- Spaces two 3 mm aluminium plates 18 mm apart in a robot's track frame. An M4 bolt through the middle, in plate holes of up to 4.5 mm, clamps it at about 2.5 kN.
- The same piece serves three places: pivot for a swinging wheel arm, stop that the arm lands on, and plain tie.
- As a pivot: two plastic bushes run on it, with a bore of 7.93 mm after pressing, each 8.6 mm long. They swing up to 24° and load it with at most 400 N across.
- As a stop: steel edge of the arm, up to about 200 N.
- Water, mud and grit; no regular greasing.
- 3,300 a year.

One piece that suits the hardest of the three jobs saves two part numbers, and at 3,300 a year it suits bar turning. The pivot sets the demands: a smooth surface that doesn't rust under a plastic bush. 303 stainless turns easily and needs no coating that could wear off.

The outside is 7.85 mm, so it runs with 0.08 mm of play in the bushes. The bore is 4.1 mm, close on the M4 bolt, to keep the pivot in place. The length is the plate gap, 18 mm.

Treated as a beam between the plates, it sees 400 × 18 / 8 = 900 N mm, or about 20 MPa, without counting the bolt. The bushes see 400 / (2 × 8.6 × 7.85) = 3 MPa. A 0.3 mm chamfer at each end leads it into the bushes, and leaves 25 mm² of end face round a 4.5 mm hole: about 100 MPa under the clamp.

CAD program (FreeCAD, mm):

```python
"""Frame sleeve."""

import FreeCAD as App
import Part
from FreeCAD import Vector

EDGE = 0.3  # lead-in on small turned pieces
PLATE_GAP = 18
SLEEVE_D, SLEEVE_BORE = 7.85, 4.1  # runs in the pivot bushes, whose 8 mm bore closes by 0.07 in the arm


def turned(section):
    """The section (radius, z) of a turned piece, laid in XZ and revolved about Z."""
    points = [Vector(r, 0, z) for r, z in section]
    face = Part.Face(Part.makePolygon(points + points[:1]))
    return face.revolve(Vector(0, 0, 0), Vector(0, 0, 1), 360)


def tube_section(d, bore, length, edge=EDGE):
    r = d / 2
    return [(bore / 2, 0), (r - edge, 0), (r, edge), (r, length - edge), (r - edge, length), (bore / 2, length)]


result = turned(tube_section(SLEEVE_D, SLEEVE_BORE, PLATE_GAP))
Part.show(result)
```
